A digit switch needs something that centres its wheel on each of ten positions and completes a step that a finger leaves slightly short. Sizes in mm from the wheel's axle: x back, y up, z right.
- The wheel's acetal star has ten teeth with tips rounded to 0.2 at radius 4.1, and a root at radius 2.6. At rest a gap lies at 36° above the x axis.
- A fixed pin of 1.6 diameter stands at (8.02, −4.06).
- The working layer is z −2.95 to −1.85, over a floor at −3.05. Above z −1.5 a drum of radius 9 turns; a circuit board closes the module at z 3.2.
- A coil spring, 2.3 outside with 0.3 wire, lies along x from 10.8 to 19.8 at y 0, z −1.85. It pushes forward with 1.7 N.
- 50,000 steps of any digit; 150,000 a year.

A rocker on the given pin turns the spring's push into a push towards the axle. I mould it in PA6, which slides well on an acetal star.

The nose is a 90° V, 3 wide. It rests on the tips of two teeth at once and stops about 0.36 short of the root, so it centres the wheel without play. The pin lies 8 from the nose on the tangent through the tooth tips; a tooth's sideways thrust therefore runs through the pin and doesn't lift the nose. The spring acts 4.06 from the pin, so the nose presses with 1.7 × 4.06 / 8 = 0.86 N.

The blade is 1.1 thick, to stay in its layer, and its hole of 1.8 runs freely on the pin. Behind the drum the spring seat rises to z 3.1, just under the board, which keeps the rocker from climbing off its pin. A peg 1.5 long locates the spring.

The model, in CadQuery:

```python
"""Detent. Rocker whose V nose rests between two teeth of the star. The teeth's side thrust runs through its pivot."""

from math import cos, radians, sin, tan
import cadquery as cq

DRAFT = 0.5
PITCH = 8
CODE_T = 0.8
LID = PITCH / 2 - CODE_T
BLADE_LOW, BLADE_TOP = -2.95, -1.85  # the layer in which star and detent work
POSITIONS = 10
STEP = 360 / POSITIONS
STAR_R = 4.3
TOOTH_R = 0.2
DETENT_W = 3
DETENT_ANGLE = 45
DETENT_ARM = 8
PIVOT_D = 1.6
DETENT_PLACE = cq.Location((0, 0, 0), (0, 0, 1), STEP)  # its nose lies in this gap of the star, and its pivot on the tangent there
PIVOT = (DETENT_PLACE * cq.Location((STAR_R - TOOTH_R, -DETENT_ARM, 0))).toTuple()[0][:2]
SEAT = 10.8
SEAT_T = 1.2
DETENT_PEG = 1.5
SPRING_D = 2.3
DETENT_WIRE = 0.3


def spring_seat(low, high, peg):
    """The plate that a spring pushes on and the circuit board guides, with the spring's peg."""
    middle = (low + high) / 2
    plate = (
        cq.Workplane("XY", origin=(SEAT - SEAT_T / 2, middle, BLADE_TOP))
        .rect(SEAT_T, high - low)
        .extrude(LID - 0.1 - BLADE_TOP, taper=DRAFT)
    )
    pin = (
        cq.Workplane("YZ", origin=(SEAT - 0.5, middle, BLADE_TOP))
        .circle(SPRING_D / 2 - DETENT_WIRE - 0.1)
        .extrude(peg + 0.5)
    )
    return plate.union(pin)


slope, tip = tan(radians(DETENT_ANGLE)), STAR_R - TOOTH_R
nose = tip * cos(radians(STEP / 2)) - tip * sin(radians(STEP / 2)) / slope + TOOTH_R / sin(radians(DETENT_ANGLE))
heel, half = nose + DETENT_W / 2 / slope, DETENT_W / 2
head = [
    (DETENT_PLACE * cq.Location((x, y, 0))).toTuple()[0][:2]
    for x, y in ((heel + 1, half), (heel, half), (nose, 0), (heel, -half), (tip - half, -DETENT_ARM))
]
thickness = BLADE_TOP - BLADE_LOW
pivot = cq.Workplane("XY", origin=(PIVOT[0], PIVOT[1], BLADE_LOW))

detent = (
    cq.Workplane("XY", origin=(0, 0, BLADE_LOW))
    .polyline([*head, (PIVOT[0] + half, PIVOT[1]), (SEAT, -half), (SEAT, half), (SEAT - SEAT_T, half)])
    .close()
    .extrude(thickness)
    .edges("|Z")
    .edges("<X")
    .fillet(0.12)
    .union(pivot.circle(PIVOT_D / 2 + 1).extrude(thickness))
    .cut(pivot.circle(PIVOT_D / 2 + 0.1).extrude(thickness))
    .union(spring_seat(-half, half, DETENT_PEG))
)

result = detent
```
